In a walking toy, this gear takes the drive from the last reduction stage and turns a cross shaft with a crank wheel at each end. The shaft is a 4 mm square split lengthwise: a 4 × 2 mm bar runs right through, and separate pieces fill the other half. From the gear's back face as zero, one wheel's 4 × 2 mm half-post reaches in from its shoulder at +6.95 to +2.35 mm. On the other side, the next half-post starts at -3.45 mm, and a ring with a 5.3 mm bore surrounds the shaft from -0.1 mm. The driving ring has 30 teeth of module 0.4 with a profile shift of -0.25 and a dedendum of 1.35 modules, lies 12.85 mm away and spans +2.98 to +5.98 mm. Below +2.6 mm another gear leaves only 5.0 mm of radius. A stall brings 113 N mm at almost no speed. 200,000 are needed each year.

Torque must leave on both sides, so the gear carries a socket on one and a half-post on the other. I mould it in acetal, with teeth and socket in the same half of the mould.

The centre distance suits 34 teeth. At stall they carry 113 / 6.8 = 16.6 N. I make them long, with an addendum of 1.2 modules, so that they keep overlapping when play opens the centres. They sit toward the far end of an 8 mm hub, whose 4 mm radius passes the neighbouring gear.

The socket is 4.04 mm square and 4.6 mm deep. It binds the wheel's post against the bar with 0.04 mm of play. On the back, a half-post 2.9 mm long lies beside the bar inside the ring. Between rim and hub the disc is cored to a 1.3 mm web, so that it cools about as fast as the 1.15 mm rim under the teeth.

The model, in CadQuery:

```python
"""Output gear, with its back face at z = 0. The constants count x from the robot's middle, where that face lies at OUTPUT_X."""

from math import acos, cos, degrees, pi, radians, sin, sqrt, tan
import cadquery as cq

DRAFT = 0.6
LEAD_IN = 0.3
PRESSURE_ANGLE, BACKLASH = 20, 0.04
MODULE = 0.4
OUTPUT_TEETH = 34
OUTPUT_SHIFT, OUTPUT_ADDENDUM = 0.37, 1.2  # long teeth: a contact ratio of 1.8, and about 1.2 with all play taken up
RING_W, GEAR_WEB, DOUBLE_L, END_PLAY = 3, 1.3, 6.6, 0.15
STACK_X = [-6.6 + k * (DOUBLE_L + END_PLAY) / 2 for k in range(4)]  # x of the ring faces of the four reduction gears; the last ring drives this gear
OUTPUT_X, OUTPUT_POST, OUTPUT_HUB = 0.55, 2.9, 8
SQUARE, POST_END, POST_SHOULDER = 4, 2.9, 7.5  # cross shaft: its side, and x at the end and shoulder of a wheel's post
SLEEVE_BORE = 5.3
SHAFT_PLAY = 0.04


def polar(radius, angle):
    return radius * cos(radians(angle)), radius * sin(radians(angle))


def level(z):
    return cq.Workplane("XY", origin=(0, 0, z))


def tooth_ring(plane, teeth, module, shift=0.0, addendum=1.0, dedendum=1.25):
    """Involute teeth; the first points along x."""
    angle, pitch = radians(PRESSURE_ANGLE), module * teeth / 2
    base, tip, root = pitch * cos(angle), pitch + module * (addendum + shift), pitch - module * (dedendum - shift)

    def flank(radius, side, middle):
        roll = acos(min(base / radius, 1))
        half = (pi / 2 + 2 * shift * tan(angle) - BACKLASH / module) / teeth + tan(angle) - angle - tan(roll) + roll
        return polar(radius, middle + side * degrees(half))

    ring = plane.moveTo(*polar(root, -180 / teeth))
    for k in range(teeth):
        middle = 360 * k / teeth
        ring = (
            ring.lineTo(*flank(root, -1, middle))
            .threePointArc(flank((root + tip) / 2, -1, middle), flank(tip, -1, middle))
            .lineTo(*flank(tip, 1, middle))
            .threePointArc(flank((root + tip) / 2, 1, middle), flank(root, 1, middle))
            .lineTo(*polar(root, middle + 180 / teeth))
        )
    return ring.close()


def half_square(plane, inset=0.0):
    """One half of the cross shaft's section; its corners are rounded to the ring's bore."""
    half, radius = SQUARE / 2 - inset, (SLEEVE_BORE - SHAFT_PLAY) / 2 - inset
    corner = sqrt(radius**2 - half**2)
    return (
        plane.moveTo(-half, inset)
        .lineTo(half, inset)
        .lineTo(half, corner)
        .threePointArc(polar(radius, 45), (corner, half))
        .lineTo(-corner, half)
        .threePointArc(polar(radius, 135), (-half, corner))
        .close()
    )


side, length, face = (SQUARE + SHAFT_PLAY) / 2, POST_SHOULDER - 0.1 - OUTPUT_X, STACK_X[3] - OUTPUT_X

gear = tooth_ring(level(face), OUTPUT_TEETH, MODULE, OUTPUT_SHIFT, addendum=OUTPUT_ADDENDUM).extrude(RING_W)
gear = gear.cut(level(face + GEAR_WEB).circle(10.6 / 2).extrude(RING_W - GEAR_WEB))  # cored to a web

hub = (
    cq.Workplane("XZ")
    .polyline([
        (0, 0),
        (OUTPUT_HUB / 2 - face * tan(radians(DRAFT)), 0),
        (OUTPUT_HUB / 2, face),
        (OUTPUT_HUB / 2 - (length - face) * tan(radians(DRAFT)), length),
        (0, length),
    ])
    .close()
    .revolve(360, (0, 0, 0), (0, 1, 0))
)

# half of the cross shaft, with a lead-in at its end
post = half_square(level(LEAD_IN - OUTPUT_POST)).extrude(OUTPUT_POST - LEAD_IN)
tip = half_square(level(-OUTPUT_POST), LEAD_IN * tan(radians(30))).workplane(offset=LEAD_IN)
lead_in = half_square(tip).loft()

way = level(0).center(0, -side / 2).rect(2 * side, side).extrude(length)  # way for the bar
socket_floor = POST_END - 0.1 - OUTPUT_X
socket = level(socket_floor).rect(2 * side, 2 * side).extrude(length - socket_floor)

result = gear.union(hub).union(post).union(lead_in).cut(way).cut(socket)
```
